- Finger knob on the screw that sets a pump's tube squeeze. Heights are above the top of the head.
- Screw: a 6.45 mm shank from 1 to 16 mm, with a screwdriver slot in its end that must stay within reach.
- Cross pin: 2 mm, 10 mm long, through the shank at 9 mm. Its ends should not scratch fingers.
- The screw moves up and down by 0.35 mm; the knob must not touch the head.
- Room: a block slides up 7.7 mm in front of the screw's axis.
- Torque: up to 330 N·mm.
- Gloved hands, ethanol wipes.
- Yearly need: 200.

Room in front limits the radius to 7.7 mm, so the widest part, a collar at the bottom, is 14.5 mm across and passes the block with 0.45 mm to spare.

The gripping part is 13.5 mm across. Full torque then needs 330 / 6.75 = 49 N at the rim, which is stiff for fingers. The 6.5 mm bore therefore runs right through, and a screwdriver reaches the slot from above. The knob is 18 mm high and stands 3 mm over the shank, which guides the blade.

Its lower face sits 1 mm above the head and keeps 0.65 mm at the lowest setting. The 2 mm cross hole lies in the 13.5 mm part, so a 10 mm pin ends 1.75 mm below the surface at each side.

Stainless 303 turns well and stands the ethanol. The knob is turned and reamed on the bar, faced, and drilled for its pin.

The model, in build123d:

```python
"""Knob. The top of the head is at z = 122."""

from build123d import *

KNOB_Y = 123
KNOB_H = 18
KNOB_PIN = 8
CUT = Mode.SUBTRACT


def turned(*profile):
    """A solid of revolution about z, through (diameter, z)."""
    with BuildPart(mode=Mode.PRIVATE) as body:
        with BuildSketch(Plane.XZ):
            Polygon(*[(d / 2, z) for d, z in profile], align=None)
        revolve(axis=Axis.Z)
    return body.part


def bore(d, start, end, places=((0, 0),), plane=Plane.XY):
    """Flat-bottomed or through holes along the plane's z, in the piece being built."""
    with Locations(*[plane.location * Pos(x, y, (start + end) / 2) for x, y in places]):
        Cylinder(d / 2, abs(end - start), mode=CUT)


top = KNOB_Y + KNOB_H
with BuildPart() as knob:
    add(turned((6.5, KNOB_Y), (14.5, KNOB_Y), (14.5, KNOB_Y + 3), (12, KNOB_Y + 4), (12, KNOB_Y + 6), (13.5, KNOB_Y + 6),
               (13.5, top - 0.5), (12.5, top), (6.5, top)))
    bore(2, -8, 8, [(0, KNOB_Y + KNOB_PIN)], Plane.YZ)

result = knob.part
```
